When a drive wheel pushes a trolley forward, its standing axle tries to turn backward. This part passes that torque to the trolley's fork.

- Axle: a hexagon, 22 mm across flats and 7 mm long, at the axle's rear end. The end is flush against a flat fork cheek.
- Fork: two M5 screws come through the cheek, 50 mm either side of the axis.
- Room: 8 mm between the cheek and the turning casing; keep at least 1 mm of running gap.
- Torque: 52 N m at peak, in both directions, reversing at every braking.
- No rattle between part and hexagon. It must come off with hand tools.
- Wet floors. Yearly need: 2,000.

Each M5 screw carries 52 / 0.1 = 520 N. A flat piece is enough, so it is laser-cut from 6 mm S355 plate, which leaves 2 mm to the casing, and zinc-plated.

A closed ring of 42 mm surrounds the hexagon, because a split one would open under torque. The hexagon is broached 0.1 mm wide to slip on. An M3 thread through the ring's wall lets a screw press on one flat and take up that play.

Two straight arms, 14 mm wide, reach the M5 threads. Where an arm leaves its 8 mm fillet, stress is 520 × 25 / 196 mm³ = 66 MPa. The highest stress in the piece is an estimated 175 MPa, still to be tested.

The model, in build123d:

```python
"""Reaction collar. A closed ring, broached to the axle's hexagon; the M3 screw bears on a flat and takes up the play. Two M5 screws fix the arms to the vehicle,
each with 520 N at peak torque"""

import math
from build123d import *

hex_af = 22
collar_t, collar_hub_r, collar_arm_r, collar_arm_w, collar_fillet = 6, 21, 50, 14, 8
collar_play = 0.1


def polar(r, angle):
    return r * math.cos(math.radians(angle)), r * math.sin(math.radians(angle))


def around(r, angles, z=0):
    """Places on a circle, each with its x pointing outward."""
    return [Location((*polar(r, a), z), (0, 0, a)) for a in angles]


def collar_outline():
    with BuildSketch() as outline:
        Circle(collar_hub_r)
        SlotCenterToCenter(2 * collar_arm_r, collar_arm_w)
        fillet([v for v in outline.vertices() if abs(v.X) < collar_hub_r], collar_fillet)
    return outline.sketch


with BuildPart() as collar:
    with BuildSketch():
        add(collar_outline())
        RegularPolygon((hex_af + collar_play) / 2, 6, major_radius=False, mode=Mode.SUBTRACT)
    extrude(amount=collar_t)
    with Locations(around(collar_arm_r, (0, 180), collar_t)):
        Hole(5 / 2)
    with BuildSketch(Plane((0, 0, collar_t / 2), z_dir=(0, 1, 0))):
        Circle(3 / 2)
    extrude(amount=collar_hub_r, mode=Mode.SUBTRACT)

result = collar.part
```
